This part is the foot of a robot's charging station: it lies in a recess of the floor tray, 146 mm wide and 118 mm long, and carries two contacts, a circuit board and the station's case. From the middle of the recess's front edge, on its floor, with X rearward, it must clear a caster that sweeps 20 mm round X 4, and the robot's underside 10 mm up; the contact leaves, 8 mm wide, are held from below by 2.2 mm screws at X 70.5, Y ±35, Z 3 and rise through the part between X 3 and 20. The board lies at Z 41.2 on 2.9 mm screws at X 95.5, Y ±24 and X 77.5, Y ±40, the case's bosses end at X 92.5, Y ±57, Z 65.2 and take 2.9 mm screws from below, leads need 12 mm holes for their plugs at X 88.5, Y ±41, and 20,000 are needed a year.

Everything here stands upright on one plate, so a single ABS moulding with vertical draw does it, without slides. The plate is 7.2 mm high, below the robot's 10 mm. It has a 2 mm top and is hollow underneath, where the leaves lie.

In front it splits into two prongs, 18 mm wide, one on each side of the caster. Their inner edges stand at Y ±26, clear of the 20 mm sweep. Slots 9.2 mm wide let the leaves move with 0.6 mm on each side.

Four posts, 6 mm across at the tip, lift the board. The case's screws go up inside two hollow towers, 10.4 mm across at the top, and clamp through a 2 mm end wall. No screw shows from above, and a 9.5 mm screw is enough although the joint lies 65 mm up. Posts and towers taper by 0.6° so that they leave the mould.

The model, in build123d:

```python
"""Station base, upright as in use. The brief's datum, the middle of the recess's front edge on its floor, lies at X 127.5, Y 0, Z 34.8 here."""

import math
from build123d import *

WALL = 2
DRAFT = 0.6
PILOT, CLEAR, BOSS = 2.3, 3.2, 6  # for 2.9 thread-forming screws
SMALL_PILOT = 1.75
SMALL_BOSS = 4.8
TOWER_BORE, LEAD_IN = 7.4, 0.3
RECESS_FROM = 127.5
RECESS_FLOOR = 34.8
LEAD_HOLE = 12
STATION_BACK = 242
STATION_HALF = 72
STATION_FOOT = 42
STATION_TOWERS, STATION_TOWER_TOP = ((220, -57), (220, 57)), 100
BEACON_AT = (211, 0)
BEACON_Z = 76
BEACON_HOLES = ((12, -24), (12, 24), (-6, -40), (-6, 40))
LEAF_T = 0.8
LEAF_SCREW = 198
LEAF_Z = 37
PAD_Y = 35
SIDES = (-1, 1)  # right, left
SUBTRACT = Mode.SUBTRACT


def tan(degrees):
    return math.tan(math.radians(degrees))


def shifted(points, by):
    return [(x + by[0], y + by[1]) for x, y in points]


def outline(points, r=0):
    """A polygon; r is one corner radius, or one for each corner."""
    turn = sum(a[0] * b[1] - a[1] * b[0] for a, b in zip(points, [*points[1:], points[0]]))
    radii = list(r) if isinstance(r, (tuple, list)) else [r] * len(points)
    with BuildSketch() as sketch:
        Polygon(*(points if turn > 0 else points[::-1]), align=None)
        for point, radius in zip(points, radii):
            if radius:
                fillet(sketch.vertices().sort_by_distance(point)[0], radius)
    return sketch.sketch


def rect(x0, x1, y0, y1, r=0):
    return outline([(x0, y0), (x1, y0), (x1, y1), (x0, y1)], r)


def discs(places, d):
    with BuildSketch() as sketch:
        with Locations(*places):
            Circle(d / 2)
    return sketch.sketch


def section(points):
    """A closed outline of straights; an entry of two points is an arc through the first to the second."""
    here, edges = points[0], []
    for step in [*points[1:], points[0]]:
        if isinstance(step[0], tuple):
            edges.append(Edge.make_three_point_arc(here, *step))
            here = step[1]
        elif step != here:
            edges.append(Edge.make_line(here, step))
            here = step
    face = Face(Wire(edges))
    return Sketch([face if face.normal_at().Z > 0 else -face])


def prism(sketches, z0, z1, lean=DRAFT, on=Plane.XY):
    """Each face of the sketches extruded from z0, where it has its size, to z1; its sides lean in by the draft angle."""
    way, solids = Vector(0, 0, z1 - z0), []
    for sketch in sketches if isinstance(sketches, list) else [sketches]:
        for face in sketch.faces():
            solid = Solid.extrude(Pos(0, 0, z0) * face, way)
            if lean:
                sides = [f for f in solid.faces() if abs(f.normal_at().Z) < 0.5]
                solid = solid.draft(sides, Plane((0, 0, z0), z_dir=way), lean)
            solids.append(on.location * solid)
    return solids


def pad(sketches, z0, z1, lean=DRAFT, on=Plane.XY):
    add(prism(sketches, z0, z1, lean, on))


def pocket(sketches, z0, z1, lean=DRAFT, on=Plane.XY):
    add(prism(sketches, z0, z1, lean, on), mode=SUBTRACT)


def holes(places, d, z0, z1, on=Plane.XY):
    pocket(discs(places, d), z0, z1, 0, on)


def pilots(places, mouth, floor, d=PILOT):
    """Cored holes for thread-forming screws, with a lead-in, six diameters deep at most."""
    way, deep = math.copysign(1, floor - mouth), min(abs(floor - mouth), 6 * d)
    hole = turned([(0, 0), (d / 2 + LEAD_IN, 0), (d / 2, way * LEAD_IN), (d / 2 - deep * tan(DRAFT), way * deep), (0, way * deep)])
    add([Pos(x, y, mouth) * hole for x, y in places], mode=SUBTRACT)


def turned(profile):
    """A section in (radius, z), revolved about Z."""
    with BuildPart() as part:
        revolve(Plane.XZ * (section(profile) if isinstance(profile, list) else profile), Axis.Z)
    return part.part.solid()


def bosses(places, z0, z1, d=BOSS):
    """Posts that are d across at their tip, z1."""
    pad(discs(places, d), z1, z0, -DRAFT)


def towers(places, z0, z1):
    """Hollow posts in which a screw's head sits, reached from z0."""
    bosses(places, z0, z1, TOWER_BORE + 3)
    pocket(discs(places, TOWER_BORE - 0.8), z1 - math.copysign(WALL, z1 - z0), z0 - math.copysign(3, z1 - z0), -DRAFT)
    holes(places, CLEAR, z0, z1)


def station_plan(inset):
    """The foot plate, with a prong on each side of the caster."""
    tip, root, half = RECESS_FROM + 0.3 + inset, 152 + inset, STATION_HALF - inset
    side = [(root, -PAD_Y + 9 - inset), (tip, -PAD_Y + 9 - inset), (tip, -PAD_Y - 9 + inset), (root, -PAD_Y - 9 + inset), (root, -half), (STATION_BACK - inset, -half)]
    radii = [2 + inset, 4 - inset, 4 - inset, 2 + inset, 10 - inset, 9.5 - inset]
    return outline(side + [(x, -y) for x, y in side[::-1]], radii + radii[::-1])


leaves = [(LEAF_SCREW, side * PAD_Y) for side in SIDES]
with BuildPart() as part:
    pad(station_plan(0), RECESS_FLOOR, STATION_FOOT)
    pocket(station_plan(1.6), RECESS_FLOOR, STATION_FOOT - WALL)
    bosses(shifted(BEACON_HOLES, BEACON_AT), STATION_FOOT - 1, BEACON_Z)
    bosses(leaves, STATION_FOOT - 1, STATION_FOOT + 2.5, SMALL_BOSS)
    bosses(leaves, STATION_FOOT - 1, LEAF_Z + LEAF_T, SMALL_BOSS)
    towers(STATION_TOWERS, STATION_FOOT - 1, STATION_TOWER_TOP)
    pilots(shifted(BEACON_HOLES, BEACON_AT), BEACON_Z, STATION_FOOT)
    holes(leaves, SMALL_PILOT, LEAF_Z, STATION_FOOT + 3)
    pocket([rect(RECESS_FROM + 2.2, 156, side * PAD_Y - 4.6, side * PAD_Y + 4.6) for side in SIDES], STATION_FOOT - 3, STATION_FOOT + 1, 0)
    holes([(216, side * 41) for side in SIDES], LEAD_HOLE, STATION_FOOT - 3, STATION_FOOT + 1)  # leads

result = part.part
```
